- Worn on the middle link of a finger, it leads three cords past: two that bend the finger and one that straightens it.
- Datum: the finger's axis; y toward its back, z across.
- Finger: 18 mm thick here, soft. The next finger's axis is 27 mm away.
- Each cord runs in a ceramic tube, 2 mm across and 7.5 mm long, with a 2.8 × 0.5 mm flange at one end. The tubes are glued in.
- Two elastic tapes, 7 × 1 mm each, lie one on the other along the finger's back, next to the skin. Both run right through the part and are sewn to it.
- Each cord pulls with 15 N and drags toward the knuckle.
- The wearer must feel things with the finger.
- Sweat; put on and taken off daily by hand.
- 100 a year, in sizes to measure.

A ring that must grip a soft finger without a clasp has to stretch. I print it in clear elastic resin, which also lets every finger have its own size. Ordinary grades aren't meant for daily wear on sweaty skin, so I take one rated for lasting skin contact, washed and fully cured as its maker lays down: uncured resin can bring on an allergy. The bore is 17.4 mm, 0.3 mm under the finger's radius, and the wall is 2.2 mm.

The bending cords pass 10.6 mm from the axis, 57 degrees to each side of the palm direction. That gives them a lever of nearly 6 mm and leaves the skin side smooth between them. Across them the ring is 22 mm wide, clear of its neighbour.

On the back, a 7.2 mm groove takes both tapes and squeezes them by 0.1 mm. Four 1 mm holes take the stitches. The straightening cord runs above, at 12.6 mm.

Channels are 1.96 mm, so they stretch over the tubes. The flange seats face the fingertip, so the cords' drag pulls each tube into its seat. The ring is 7.5 mm long, like the tubes, and printed with its channels upright so that they drain.

CAD program (build123d, mm):

```python
"""Middle ring, of elastic resin rated for lasting skin contact, washed and fully cured."""

import math
from build123d import *

PATCH_PLAY = 0.1
LINK_R = (10.5, 9, 8)
RING_WALL, RING_GRIP = 1.9, 0.3  # radial; the rings are that much under the finger's size
MID_RING_W = 7.5
CHANNEL_D, GUIDE_R = 1.96, 2.1  # a channel stretches over its liner
SIDE_GUIDE_ANGLE, SIDE_GUIDE_LIFT, BACK_GUIDE_LIFT = (62, 57, 52), (1.6, 1.6, 2.8), (2.6, 3.6, 2.8)  # base ring, middle ring, cap
TAPE_W = 7
TAPE_T = 1
TAPE_SQUEEZE = 0.1
TAPE_LAYERS = (1, 2, 1)  # both tapes run right through the middle ring, the end joint's next to the skin
TACK_D, TACK_PITCH = 1, (3.6, 5)  # four holes in each ring and cap, through which the tapes are sewn on
LINER_FLANGE_D = 2.8
LINER_FLANGE_T = 0.5


def within(x=(-300, 300), y=(-300, 300), z=(-300, 300)):
    """A block between these limits."""
    return Solid.make_box(x[1] - x[0], y[1] - y[0], z[1] - z[0], Plane((x[0], y[0], z[0])))


def along_x(x):
    return Plane.YZ.offset(x)


def guides(link):
    """Where the tendons pass a ring on that link of the finger (y, z): on the thumb side, on the other side, and on the back."""
    r, angle = LINK_R[link] + SIDE_GUIDE_LIFT[link], math.radians(SIDE_GUIDE_ANGLE[link])
    return [(-r * math.cos(angle), r * math.sin(angle)), (-r * math.cos(angle), -r * math.sin(angle)), (LINK_R[link] + BACK_GUIDE_LIFT[link], 0)]


def ring_section(link):
    *sides, back = guides(link)
    with BuildSketch() as ring:
        Circle(LINK_R[link] + RING_WALL)
        with Locations(sides):
            Circle(GUIDE_R)
        Polygon((LINK_R[link] - 1.5, -7), (back[0] + GUIDE_R, -3), (back[0] + GUIDE_R, 3), (LINK_R[link] - 1.5, 7), align=None)
        fillet(ring.vertices().filter_by(lambda v: v.X > back[0]), 1.5)
        Circle(LINK_R[link] - RING_GRIP, mode=Mode.SUBTRACT)
        with Locations(guides(link)):
            Circle(CHANNEL_D / 2, mode=Mode.SUBTRACT)
    return ring.sketch


def tape_top(link):
    return LINK_R[link] + TAPE_LAYERS[link] * TAPE_T


def tape_seat(link, x, tack_x):
    """The tapes' groove between two x, and the holes of the tack that sews them there."""
    with BuildPart() as room:
        add(within(x, (0, tape_top(link) - TAPE_SQUEEZE), (-TAPE_W / 2 - PATCH_PLAY, TAPE_W / 2 + PATCH_PLAY)))
        with BuildSketch(Plane.XZ), Locations(grid(TACK_PITCH, tack_x)):
            Circle(TACK_D / 2)
        extrude(amount=-2 * LINK_R[link])
    return room.part


def grid(pitch, x=0):
    return [(x + i * pitch[0] / 2, j * pitch[1] / 2) for i in (-1, 1) for j in (-1, 1)]


link = 1
width = MID_RING_W
relief = 0

outline = ring_section(link)
with BuildPart() as ring:
    with BuildSketch(Plane.YZ):
        add(outline)
    extrude(amount=width / 2, both=True)
    chamfer(ring.edges().filter_by(GeomType.CIRCLE).filter_by(lambda e: abs(e.radius - LINK_R[link] + RING_GRIP) < 1e-3), 0.4)
    ends = ring.faces().filter_by(Axis.X)
    chamfer([e for end in ends for e in end.outer_wire().edges()], 0.5)
    if relief:  # room for a joint to fold; this ring needs none
        with BuildSketch():
            Polygon((-width / 2, -5), (-width / 2, -15), (-width / 2 + relief * 4 / 3, -15), align=None)
        extrude(amount=20, both=True, mode=Mode.SUBTRACT)
    with BuildSketch(along_x(LINER_FLANGE_T - width / 2)):  # seats of the liners' flanges
        with Locations(guides(link)):
            Circle(LINER_FLANGE_D / 2 + 0.1)
    extrude(amount=-width, mode=Mode.SUBTRACT)
    add(tape_seat(link, (-width, width), 0), mode=Mode.SUBTRACT)

result = ring.part
```
